Needed: the driven gear of a drone's rotor, 800,000 a year (four per drone). It turns an upright rotor shaft from a motor that lies level, at a ratio of 4.

Datum: the point where the two axes cross, z up; mm.

- Pinion: nylon, 9 teeth, module 0.3, 20°, profile shift 0.2; tip radius 1.71, root radius 1.035. It lies between 5.2 and 8.2 from the rotor axis.
- Rotor shaft: knurled end 1.2 in diameter, 1.28 over the crests, from z 0.03 up to a 1.5 shoulder at z 2.63.
- Above: a bronze bush, 4.6 across, in a 7 mm plastic tube, both with their lower faces at z 2.95. The bush takes the gear's upward thrust.
- Walls start about 8 from the rotor axis.

The rotor takes up to 4.7 N mm and turns at 8,100 rpm, lifting with about 0.5 N. There is no grease bath and no adjustment at assembly.

With no adjustment, the gear has to find its own depth. I put it above the pinion with its teeth pointing down. Lift and tooth force then both push it up against the bush, and that face alone sets the mesh.

Acetal runs well on both nylon and bronze, and teeth that point along the mould's pull come out without slides. There are 36, from radius 5.3 to 6.2 mm, round the pitch radius of 5.4. At each radius the tooth is the rack that the pinion rolls on there. The load is 4.7 / 5.3 = 0.9 N. Tips and roots clear the pinion by 0.12 to 0.14 mm, with 0.07 mm of backlash.

A 0.9 mm web carries the teeth. The 3.2 mm hub stands 0.18 mm above it, so only the hub rubs, on bronze and not on the tube. Its 1.14 mm bore grips the knurl, and a 0.3 mm deep funnel takes the shaft's shoulder, which stops the press at the right height. The web has four 2.5 mm holes.

CAD program (build123d, mm):

```python
"""Crown gear. Its teeth point down.

The origin is on the rotor's axis, 5.9 (MOTOR_Z) below the point where the two axes cross.
"""

import math
from build123d import *

RIB_DRAFT = 0.6
PLAY = 0.1
MOTOR_Z = 5.9
MODULE, PINION_TEETH, CROWN_TEETH, PRESSURE_ANGLE, SHIFT, BACKLASH = 0.3, 9, 36, 20, 0.2, 0.07
CROWN_IN, CROWN_OUT, CROWN_TIP, CROWN_ROOT = 5.3, 6.2, 1.16, 1.85  # tip and root lie so far over the pinion's axis
CROWN_HUB_D, CROWN_WEB, THRUST_RING = 3.2, 0.9, 0.2
TUBE_FLOOR = 14.4
TUBE_BOTTOM = MOTOR_Z + CROWN_ROOT + CROWN_WEB + THRUST_RING
SHAFT_D = 1.5
SHAFT_END_D = 1.2
SHAFT_END = 2.6
SHAFT_GRIP = 0.06
END_FLOAT, SHAFT_LEAD, OIL_FILM = 0.15, 0.3, 0.02
CROWN_TOP, HUB_BOTTOM = TUBE_BOTTOM - OIL_FILM, TUBE_FLOOR + END_FLOAT
JOURNAL = (CROWN_TOP - SHAFT_LEAD, HUB_BOTTOM + SHAFT_LEAD)  # the shaft's two shoulders: this gear is pressed up to the lower one, the rotor's hub down to the upper one
SHAFT_BOTTOM = JOURNAL[0] - SHAFT_END
LOW = (Align.CENTER, Align.CENTER, Align.MIN)


def tan(degrees):
    return math.tan(math.radians(degrees))


def boss(at, d, z0, z1, draft=RIB_DRAFT):
    """A round boss or core pin that is d across at z0 and narrows toward z1; a negative draft widens it."""
    plane, length = Plane((*at, z0), z_dir=(0, 0, z1 - z0)), abs(z1 - z0)
    return Solid.make_cone(d / 2, d / 2 - length * tan(draft), length, plane) if draft else Solid.make_cylinder(d / 2, length, plane)


PINION_R = MODULE * PINION_TEETH / 2
BASE_R = PINION_R * math.cos(math.radians(PRESSURE_ANGLE))
RATIO = CROWN_TEETH / PINION_TEETH


def half_tooth(r):
    """Half the angle, in radians, that a tooth of the pinion takes at this radius."""
    involute = lambda a: math.tan(a) - a
    at_pitch = (math.pi / 2 + 2 * SHIFT * tan(PRESSURE_ANGLE)) / PINION_TEETH
    return at_pitch + involute(math.radians(PRESSURE_ANGLE)) - involute(math.acos(min(BASE_R / r, 1)))


def crown_tooth():
    """At each radius the tooth is the rack that the pinion rolls on there."""
    sections = []
    for r in (CROWN_IN, (CROWN_IN + CROWN_OUT) / 2, CROWN_OUT):
        rolling = r / RATIO
        slope = math.tan(math.acos(BASE_R / rolling))
        half = lambda depth: math.pi * r / CROWN_TEETH - rolling * half_tooth(rolling) - BACKLASH / 2 + (depth - rolling) * slope
        sections.append(Wire.make_polygon([(r, side * half(depth), MOTOR_Z + depth) for side, depth in ((-1, CROWN_ROOT), (1, CROWN_ROOT), (1, CROWN_TIP), (-1, CROWN_TIP))]))
    return Solid.make_loft(sections)


def shaft_seat(face, way, depth):
    """The bore for one end of the rotor shaft, behind a funnel whose floor takes the shoulder."""
    funnel = boss((0, 0), SHAFT_D + PLAY, face + way * SHAFT_LEAD, face, -25)
    return funnel.fuse(boss((0, 0), SHAFT_END_D - SHAFT_GRIP, face, face + way * depth, 0))


face = MOTOR_Z + CROWN_ROOT
with BuildPart() as gear:
    with Locations((0, 0, face)):
        Cylinder(CROWN_OUT + 0.1, CROWN_WEB, align=LOW)
    add(boss((0, 0), CROWN_HUB_D, SHAFT_BOTTOM, CROWN_TOP, 0))
    with PolarLocations(0, CROWN_TEETH):
        add(crown_tooth())
    with PolarLocations(3.45, 4, 45):
        Hole(1.25)
    add(shaft_seat(CROWN_TOP, -1, CROWN_TOP - SHAFT_BOTTOM), mode=Mode.SUBTRACT)

result = gear.part
```
